Design the seal that closes the gap between the underside of a linear guide block and its rail, along one side. Datum: rail centreline and bed.

- The rail's flank slopes at 45°, from 16.5 mm out at height 1.8 mm to 14.6 mm out at 3.7 mm. It slides past, greased, with dust and fine chips about.
- The steel body offers a rebate: side wall 18 mm out, ceiling at 4 mm, root radius 0.5 mm, open towards the rail from 16.6 mm inward. The body's underside is at 2.5 mm; nothing may hang below it.
- End caps stand 35 mm apart.
- A steel strip carries the seal: 1.4 mm wide, 0.5 mm thick, 37.6 mm long, centred 16.65 mm out with its top at 4 mm.
- Drag must stay within a newton or so.
- 0 to 60 °C; 40,000 a year.

Grease and coolant mist point to nitrile rubber. It is injected and cured onto the steel strip over a bonding agent, and the mould parts at the strip, away from the lip.

The section fills the rebate and runs the full 35 mm between the caps, with its upper outer edge rounded 0.5 mm to match the root. Towards the rail a thin lip hangs down to 2.5 mm, level with the body's underside. Its tip is 0.25 mm wide and overlaps the flank by 0.15 mm.

A groove 0.7 mm high behind the lip gives it room to bend rather than be crushed. I estimate 0.03 N/mm, or about 1 N over the length, to be tested. Because the flank slopes, that force pushes the seal up and outward, into its rebate, so the contact itself keeps it seated.

The model, in CadQuery:

```python
"""Bottom seal. Rubber from cap to cap. Its lip wipes the rail's sloping flank, which presses its back into the body's rebate."""

from math import cos, radians
import cadquery as cq

RAIL_W = 33
FOOT_H = 1.8
BODY_L = 35
UNDER = 2.5
ROOT_R = 0.5
REBATE_X, REBATE_Z = 18, 4  # room for the bottom seals
SKIRT_X, SKIRT_H, SKIRT_ROOT, SKIRT_ROOM = 15.1, 0.7, 0.6, 0.6  # the bottom seal's lip and the groove behind it
CORE_X, CORE_L, CORE_W, CORE_T = 16.65, 37.6, 1.4, 0.5  # its steel strip
LIP_SQUEEZE = 0.15
LIP_TIP = 0.25
CORE_Z = REBATE_Z - CORE_T


def make_seal_strip():
    """The bottom seal's steel core, whose round ends lie in the caps."""
    return (
        cq.Workplane("XY", origin=(CORE_X, 0, CORE_Z))
        .slot2D(CORE_L, CORE_W, 90)
        .extrude(CORE_T)
    )


tip = RAIL_W / 2 + FOOT_H - UNDER - LIP_SQUEEZE / cos(radians(45))
root, neck = SKIRT_X + SKIRT_ROOT, UNDER + SKIRT_H
seal = (
    cq.Workplane("XZ")
    .polyline([
        (SKIRT_X, REBATE_Z), (SKIRT_X, CORE_Z), (tip, UNDER), (tip + LIP_TIP, UNDER), (root, neck),
        (root + SKIRT_ROOM / 2, neck), (root + SKIRT_ROOM, UNDER), (REBATE_X, UNDER), (REBATE_X, REBATE_Z),
    ])
    .close()
    .extrude(BODY_L / 2, both=True)
    .edges(">X and >Z")
    .fillet(ROOT_R)
    .cut(make_seal_strip())
)

result = seal
```
